On the rear wall of a bench grinder's cast base, one panel carries the mains cord's gland and a socket for a motorized workhead. It closes the window through which both are wired.

Sizes are in mm from the panel's middle, x to the machine's right, y down.

- Wall: recess 126 x 60 round a window 98 x 42; four M4 threads at x ±56, y ±22.
- Gland: M16, at x -32; nut inside, 22 across flats.
- Socket: 22 neck at x 28; nut inside, 26 across flats. A key on the neck, 2.8 wide, points down and reaches 12.85 from the axis. The socket must not turn.
- Earth wire: M4 ring terminal on the inside, clear of both nuts.
- Loads: pull on the cord, and a plug pushed in by hand.
- 380 V inside; abrasive dust outside.
- Quantity: 300 a year.

Everything this panel does lies in one plane, so it is a flat blank of 2 mm steel sheet. A laser cuts the outline and all the holes in one pass, and 300 a year need no punching tool.

At 124 x 58 mm it has 1 mm of play all round in the recess. It overlaps the window by 13 mm at each end and 8 mm along each side, and the four 4.5 mm screw holes lie in that rim.

The gland gets a 16.2 mm hole and the socket one of 22.5 mm. The socket's hole has a notch 3.2 mm wide for the key, so the socket stays put while its nut is tightened or a plug is twisted.

A live wire that came loose could touch the sheet, so the panel takes an earth stud of its own. The 4 mm hole for it lies between the two nuts, 9 mm below the middle. The powder coat is left off where the earth contacts seat.

The part in OpenSCAD (millimetres):

```openscad
// Inlet panel.

$fn = 96;

SIDES = [-1, 1];
CLEAR_4 = 4.5;
PANEL_T = 2;
INLET_PANEL = [124, 58];
INLET_HOLES = [[-32, 16.2], [28, 22.5]];  // x, diameter
DEVICE_NOTCH = [3.2, 24.3];  // width, height from the top of the 22.5 hole down to the notch's floor
INLET_STUD = [0, 9];

module corners(length, width) {
    for (i = SIDES, j = SIDES)
        translate([i * length / 2, j * width / 2])
            children();
}

// The notch in a panel's hole of diameter d.
module device_notch(d, x = 0) {
    width = DEVICE_NOTCH[0];
    height = DEVICE_NOTCH[1];
    translate([x - width / 2, 0])
        square([width, height - d / 2]);
}

module panel_screws(size) {
    corners(size[0] - 12, size[1] - 14)
        children();
}

module rounded_rectangle(size, radius) {
    offset(r = radius)
        square([size[0] - 2 * radius, size[1] - 2 * radius], center = true);
}

linear_extrude(height = PANEL_T)
    difference() {
        rounded_rectangle(INLET_PANEL, 5);

        panel_screws(INLET_PANEL)
            circle(d = CLEAR_4);

        for (hole = INLET_HOLES)
            translate([hole[0], 0])
                circle(d = hole[1]);

        translate(INLET_STUD)
            circle(d = 4);

        device_notch(INLET_HOLES[1][1], INLET_HOLES[1][0]);
    }
```
